- 20,000 a year, for the battery pack of a garden robot.
- Job: closes the pack's case for good and holds twenty cells down.
- Datum: middle of the case's mouth, z up.
- Case: mouth 210.6 x 57.4 mm outside and 206.6 x 53.4 inside, moulded in PC-ABS V0.
- Cells: 0.9 kg together. Foam on top of them, 198 x 37 mm and 3 mm thick when free, has 2 mm of height up to the mouth.
- Pocket roof: 8.4 mm above the mouth. A foam pad of 180 x 30 mm, 9 mm thick when free, sticks on the lid and must be pressed by at least 2 mm.
- Load: a knock of ten times gravity throws the cells up with 90 N.
- A flame must go out by itself (UL 94 V-0).
- Never opened in service.

Nobody opens the pack, so the lid can be welded on by ultrasound, which needs no screws and no room. It is moulded in PC-ABS V0, which meets the flame rating and welds to a case of its own kind. If the plate lay flat on the case's 2 mm wall, the ultrasound would have no ridge to melt, so the weld would be patchy and could let go in a knock. The plate's underside therefore has a pointed ridge 0.5 mm high and 0.6 mm wide at its foot, all round over the middle of that wall. Melted and spread over the wall, it leaves a film of less than 0.1 mm, so the plate still comes to rest at the case's mouth.

The plate is 2 mm thick and as large as the case's mouth. That leaves 6.4 mm under the pocket's roof, so the 9 mm pad is pressed by 2.6 mm. The knock's 90 N, spread over the plate and carried across its 54 mm width, bends it with about 5 MPa, so it needs no ribs. It bows by about 0.6 mm in that moment, which both foams can follow.

A rim 1.4 mm thick reaches 2.5 mm into the case with 0.2 mm of play on each side. It places the lid for welding, and it runs round the outside of the cells' foam. The gate stands in the middle of the top, where the pad hides what is left of it.

The part in build123d (millimetres):

```python
"""Battery lid."""

import math
from build123d import *

DRAFT = 1


def outline(points, grow=0.0):
    """A closed wire through corners (x, y, radius), set out by grow."""
    pts = [Vector(p[0], p[1]) for p in points]
    turn = math.copysign(1, sum(a.cross(b).Z for a, b in zip(pts, pts[1:] + pts[:1])))
    corners = []
    for k, here in enumerate(pts):
        a, b = (here - pts[k - 1]).normalized(), (pts[(k + 1) % len(pts)] - here).normalized()
        tip = here + Vector(a.Y + b.Y, -a.X - b.X) * (turn * grow / (1 + a.dot(b)))
        if len(points[k]) < 3 or not points[k][2]:
            corners.append([tip])
            continue
        r = max(points[k][2] + grow * turn * math.copysign(1, a.cross(b).Z), 0.3)
        half = math.acos(a.dot(b)) / 2
        corners.append([tip - a * (r * math.tan(half)), tip + (b - a).normalized() * (r / math.cos(half) - r), tip + b * (r * math.tan(half))])
    edges = []
    for one, after in zip(corners, corners[1:] + corners[:1]):
        edges += [Edge.make_three_point_arc(*one)] if len(one) == 3 else []
        edges.append(Edge.make_line(one[-1], after[0]))
    return Wire(edges)


def rect(x0, x1, y0, y1, r=0):
    return [(x0, y0, r), (x1, y0, r), (x1, y1, r), (x0, y1, r)]


def tiers(*rings, on=Plane.XY):
    """A ruled solid through rings (corners, height, grow)."""
    return Solid.make_loft([on.offset(z).location * outline(points, grow) for points, z, grow in rings], ruled=True)


def pad(points, z0, z1, grow=0.0, draft=DRAFT, on=Plane.XY):
    """An outline raised from z0 to z1, narrowing by its draft."""
    if not draft:
        return Solid.extrude(Face(on.offset(z0).location * outline(points, grow)), on.z_dir * (z1 - z0))
    return tiers((points, z0, grow), (points, z1, grow - abs(z1 - z0) * math.tan(math.radians(draft))), on=on)


CASE = rect(-104.4, 104.4, -27.8, 27.8, 4)

with BuildPart() as lid:
    add([pad(CASE, 0, 2, 0.9), pad(CASE, 0, -2.5, -1.3).cut(pad(CASE, -2.5, 0, -2.7))])
    add(pad(CASE, 0, -0.5, 0.2, 30).cut(pad(CASE, 0, -0.5, -0.4, -30)))  # the ridge that the ultrasound melts, over the middle of the case's wall

result = lid.part
```
